A corner piece is needed between the elbow joint and the forearm of a picking arm. Its two axes cross at right angles; measure from the crossing.

On the joint's axis, 54.8 mm out, it meets a flange with a spigot 99.9 mm in diameter and 11 long, with ten radial M4 threads 5.5 mm in from the meeting face, evenly spaced, one of them toward the forearm. On the forearm's axis, 76 mm out, it meets a spigot 63.96 mm in diameter and 24 long, with ten M4 threads 8 mm in, evenly spaced, one of them square to both axes. The flange is 109.4 mm across; beyond it turns the joint's housing, 116 mm across and 1.5 mm clear of the corner piece, with a slide ring in the gap that the band presses on. The forearm is 75 mm across. Rubber bands, 11 and 16 mm wide, cover the countersunk screws and need seats 1 mm deep.

The joint's peak torque of 150 N m goes through both seams. Three thin leads pass inside, bent no tighter than 30 mm. Spray must stay out. We make ten a year and have no moulds.

A hollow corner with two precise mouths is a natural casting: sand-cast A356 over one core, then machined at both ends and painted. Milling it from solid would turn most of a large block into chips.

The body is a barrel 116 mm across with a rounded, closed back 47 mm behind the crossing. A branch tapers from 86 mm at the root to 75 at the forearm, so each mouth runs flush into its neighbour. The general wall is 4.5 mm, and the open inside leaves room for the leads' bend.

The sockets are bored to 100 and 64 mm, each 1 mm deeper than its spigot, so the faces meet first. The thinnest ring lies under the forearm's band, 73 over 64 mm. At 150 N m it sees 150,000 / 15,600 = 10 MPa, and perhaps half as much again between the screw holes. Strength is ample.

The countersinks put the screw heads just under the band seats.

The part in build123d (millimetres):

```python
"""Elbow. The origin is the crossing; z runs out along the joint's axis, and x along the forearm's.

The tables LARGE, SMALL and FOREARM_ROOT also size the arm's joints, with their gears, motors and brakes. This part takes only
out, neck, band_w, socket, spigot, seam_screw and seam_screws from LARGE and FOREARM_ROOT, and nothing from SMALL.
"""

import math
from collections import defaultdict, namedtuple
from types import SimpleNamespace
from build123d import *

ELBOW_OFFSET = 119.8
LARGE = SimpleNamespace(  # joints 1 to 3
    name="Large", body=120, neck=116, wall=5, out=65, branch=71, top=70, parting=47, slant=12, cap_edge=11,
    cap_screw=3, cap_circle=104, cap_boss=10, band=2.5, band_w=11,
    socket=100, spigot=11, spigot_bore=85, spigot_play=0.1, seam_screw=4, seam_length=14, seam_screws=10,
    gear_size=25, gear=110, gear_length=34, race=86, cup=61, pilot=85, screw=4, screws=12, hub_grip=0.04,  # the stock hat unit
    fixed_circle=102, fixed_length=40, output_circle=77, output_length=16, seal=(32, 4),
    floor=-3, gear_face=2, collar=5, gear_from=14, hub_end=21, brim=33, flange=40, seat=44, ring_end=54,  # levels above the seam
    stack_from=48, stack_to=72, winding=6, rear_from=80, rear=89, star=105, board=119,  # levels above the seam
    can=81, stator=76, rotor=41, bearing="6805", shaft_bore=19.5, shaft_shoulder=28, clip_groove=22.9, clip=1.2, clip_edge=1.7,
    preload_t=0.8, preload_turns=2, preload_fitted=1.5, preload_free=2.8, preload_newtons=150,  # on the floating bearing; the gear's thrust is 120 N at most
    tube=15, tube_bore=12, tube_bearing="6702", disc=38, magnet=32, star_d=60, star_t=2, solenoid=13, brake_r=27.5,
    board_d=92, board_hole=18, spacer=3, spacer_stud=5, spacer_circle=71, wire=2.6, wire_r=51,
    plug_tails=(-9.5, 42), plug_length=12.8, plug_pitch=5, plug_rise=2.6, bus_y=12,  # where the wires leave the link plugs
    lead_r=33.5, lead_angle=300, lead_pitch=4.5, motor_tail=(17, -37.5), motor_way=0, motor_pitch=3.5,  # where the phases leave the can, and their plug
    spring_turns=5, spring_strip=0.35, spring_fitted=2.3, spring_free=3.8, spring_newtons=235,  # the star slips at 1 to 1.6 N m
    rated=108, peak=150, watts=450, motor_torque=1.45, grams=dict(outer=500, rigid=560, flex=110, wave=160, stator=560, rotor=130, solenoid=13, spring=3.4, preload=1.6, tube_ring=1.7))
SMALL = SimpleNamespace(  # joints 4 to 6
    name="Small", body=77, neck=75, wall=4, out=46.5, branch=46.5, top=56, parting=28, slant=16, cap_edge=8,
    cap_screw=2.5, cap_circle=65, cap_boss=8, band=1.7, band_w=7.5,
    socket=64, spigot=7.5, spigot_bore=52, spigot_play=0.1, seam_screw=2.5, seam_length=10, seam_screws=6,
    gear_size=14, gear=70, gear_length=23.5, race=52.4, cup=35.6, pilot=50, screw=3, screws=8, hub_grip=0.03,  # the stock hat unit
    fixed_circle=64, fixed_length=30, output_circle=44, output_length=10, seal=(20, 3),
    floor=-2, gear_face=2, collar=5, gear_from=9, hub_end=14, brim=23, flange=28.5, seat=31.5, ring_end=40,  # levels above the seam
    stack_from=34, stack_to=50, winding=4, rear_from=56, rear=63, star=75.5, board=87,  # levels above the seam
    can=55, stator=50, rotor=27, bearing="6802", shaft_bore=11, shaft_shoulder=17.5, clip_groove=13.4, clip=1, clip_edge=1,
    preload_t=0.45, preload_turns=3, preload_fitted=1.2, preload_free=2.4, preload_newtons=50,  # on the floating bearing; the gear's thrust is 40 N at most
    tube=8, tube_bore=6.4, tube_bearing="MR128", disc=24, magnet=22, star_d=38, star_t=1.5, solenoid=9, brake_r=17.5,
    board_d=55, board_hole=12, spacer=2.5, spacer_stud=3.5, spacer_circle=47, wire=1.4, wire_r=31,
    plug_tails=(-7, 25), plug_length=2, plug_pitch=2, plug_rise=1.2, bus_y=9,  # where the wires leave the link plugs
    lead_r=21.5, lead_angle=270, lead_pitch=2.8, motor_tail=(0, -25), motor_way=270, motor_pitch=2,  # where the phases leave the can, and their plug
    spring_turns=4, spring_strip=0.12, spring_fitted=1.5, spring_free=3, spring_newtons=35,  # the star slips at 0.09 to 0.16 N m
    rated=10, peak=28, watts=70, motor_torque=0.22, grams=dict(outer=150, rigid=125, flex=35, wave=35, stator=135, rotor=40, solenoid=5, spring=0.6, preload=0.5, tube_ring=0.5))
for s in (LARGE, SMALL):
    s.plate = s.gear_face + s.gear_length  # the level of the flexspline's face
FOREARM_ROOT = SimpleNamespace(  # the seam between elbow and forearm, whose long spigot takes the elbow's moment
    name="Forearm root", neck=75, band=1.7, band_w=16,
    socket=64, spigot=24, spigot_bore=52, spigot_play=0.04, seam_screw=4, seam_length=10, seam_screws=10)
BAND_SEAT = 1
CAST_DRAFT = 1.5
ELBOW_FACE, ELBOW_REACH, ELBOW_BACK, ELBOW_ROOT, ELBOW_WALL = ELBOW_OFFSET - LARGE.out, 76, 47, 86, 4.5
TAP_DRILL = {2: 1.6, 2.5: 2.05, 3: 2.5, 4: 3.3, 5: 4.2, 6: 5, 8: 6.8, 10: 8.5}
CLEAR = {2: 2.4, 2.5: 2.9, 3: 3.4, 4: 4.5, 5: 5.5, 6: 6.6, 8: 9, 10: 11}
HEAD = {"ISO4762": {2: 3.8, 2.5: 4.5, 3: 5.5, 4: 7, 5: 8.5, 6: 10, 8: 13, 10: 16},
        "ISO7380": {3: 5.7, 4: 7.6, 5: 9.5, 6: 10.5, 8: 14}, "ISO10642": {2.5: 5.6, 3: 6.72, 4: 8.96}}
SINK = 0.25  # a countersunk head lies so far under a round face
ON = (Align.CENTER, Align.CENTER, Align.MIN)
Bore = namedtuple("Bore", "at along d depth thread sink reamed fine", defaults=(0, 0, False, 0))


def polar(radius, angle, z=0):
    return (radius * math.cos(math.radians(angle)), radius * math.sin(math.radians(angle)), z)


def spread(count, start=0):
    return [start + 360 * k / count for k in range(count)]


def drill(holes):
    """Cuts holes into the part being built; threads are plain, at their major diameter."""
    alike = defaultdict(list)
    for hole in holes:
        alike[hole[2:6]].append(Plane(origin=hole.at, z_dir=hole.along))
    for (d, depth, thread, sink), mouths in alike.items():
        with Locations(*mouths):
            Cylinder(d / 2, thread or depth, align=ON, mode=Mode.SUBTRACT)
            if 0 < thread < depth:
                Cylinder(TAP_DRILL[d] / 2, depth, align=ON, mode=Mode.SUBTRACT)
            if sink:
                Cone(sink / 2, d / 2, (sink - d) / 2, align=ON, mode=Mode.SUBTRACT)


def chamfered(corners):
    """The points of an outline; a corner with a third figure is chamfered by that much."""
    points = []
    for before, corner, after in zip([corners[-1], *corners], corners, [*corners[1:], corners[0]]):
        here = Vector(*corner[:2])
        ends = [here + (Vector(*other[:2]) - here).normalized() * corner[2] for other in (before, after)] if len(corner) > 2 else [here]
        points += [(p.X, p.Y) for p in ends]
    return points


def outline(corners, plane=Plane.XY):
    with BuildSketch(plane) as sketch:
        with BuildLine():
            Polyline(*chamfered(corners), close=True)
        make_face()
    return sketch.sketch


def turn(corners, mode=Mode.ADD):
    """Revolves a half section of (diameter, z[, chamfer]) corners about z."""
    revolve(outline([(c[0] / 2, *c[1:]) for c in corners], Plane.XZ), Axis.Z, mode=mode)


def turn_along_x(corners, mode=Mode.ADD):
    """Revolves a half section of (diameter, x[, chamfer]) corners about x."""
    revolve(outline([(c[1], c[0] / 2, *c[2:]) for c in corners], Plane.XZ), Axis.X, mode=mode)


def ring(inside, outside, z0, z1, edge=0):
    """The half section of a plain ring."""
    return [(d, z, edge) if edge and d else (d, z) for d, z in ((inside, z0), (outside, z0), (outside, z1), (inside, z1))]


def socket_holes(s, face):
    """Countersunk holes round a socket whose mouth lies in the plane face, which looks outward."""
    holes = []
    for angle in spread(s.seam_screws):
        at = face.from_local_coords(polar(s.neck / 2 - BAND_SEAT, angle, -s.band_w / 2))
        inward = face.from_local_coords((0, 0, -s.band_w / 2)) - at
        holes.append(Bore(tuple(at), tuple(inward.normalized()), CLEAR[s.seam_screw], (s.neck - s.socket) / 2,
                          sink=HEAD["ISO10642"][s.seam_screw] + 2 * SINK))
    return holes


def branch_face(s, reach=None):
    return Plane(origin=(reach or s.branch, 0, 0), x_dir=(0, 1, 0), z_dir=(1, 0, 0))


def socket_cut(s, face):
    """Half sections of a socket's bore, and of the rebate for the band that hides its screws."""
    bore = [(0, face - s.spigot - 1), (s.socket, face - s.spigot - 1), (s.socket, face - 0.5), (s.socket + 1, face), (0, face)]
    return bore, ring(s.neck - 2 * BAND_SEAT, s.neck + 6, face - s.band_w, face)


def end_at(face, stock=0):
    """Cuts the part off at face; with stock, farther out and drafted both ways from y = 0, as on a pattern."""
    for side in (-1, 1) if stock else (0,):
        normal = face.z_dir + Vector(0, side * math.tan(math.radians(CAST_DRAFT)), 0)
        split(bisect_by=Plane(origin=face.origin + face.z_dir * (stock and stock + 1.5), z_dir=normal), keep=Keep.BOTTOM)


def elbow_body(wall=0, stock=0, prints=0):
    """A barrel with a round back and a tapering branch; with wall, the room in it."""
    radius, back = LARGE.neck / 2 - wall, ELBOW_BACK - wall
    mouth, outlet = (LARGE.socket - 4, FOREARM_ROOT.socket - 4) if wall else (LARGE.neck, FOREARM_ROOT.neck)
    taper = [(ELBOW_ROOT - 2 * wall - 6, ELBOW_REACH - 44), (outlet, ELBOW_REACH - FOREARM_ROOT.spigot - 4)] if wall else [(outlet + 2, ELBOW_REACH - 20), (outlet, ELBOW_REACH - 10)]
    top, reach = ELBOW_FACE + prints, ELBOW_REACH + prints
    neck = ELBOW_FACE - LARGE.spigot - 3
    with BuildPart() as elbow:
        with BuildSketch(Plane.XZ):
            with BuildLine():
                Polyline((radius, 8), (radius, neck - 8), (mouth / 2, neck), (mouth / 2, top + 10), (0, top + 10), (0, -back), (2, -back))
                EllipticalCenterArc((2, 8), radius - 2, back + 8, start_angle=-90, arc_size=90)
            make_face()
        revolve(axis=Axis.Z)
        turn_along_x([(0, 0), (ELBOW_ROOT - 2 * wall, 0), *taper, (outlet, reach + 10), (0, reach + 10)])
        for face in (Plane.XY.offset(top), branch_face(FOREARM_ROOT, reach)):
            end_at(face, stock)
    return elbow.part


def elbow_holes():
    return socket_holes(LARGE, Plane.XY.offset(ELBOW_FACE)) + socket_holes(FOREARM_ROOT, branch_face(FOREARM_ROOT, ELBOW_REACH))


with BuildPart() as elbow:
    add(elbow_body())
    add(elbow_body(ELBOW_WALL), mode=Mode.SUBTRACT)
    for section in socket_cut(LARGE, ELBOW_FACE):
        turn(section, Mode.SUBTRACT)
    for section in socket_cut(FOREARM_ROOT, ELBOW_REACH):
        turn_along_x(section, Mode.SUBTRACT)
    drill(elbow_holes())

result = elbow.part
```
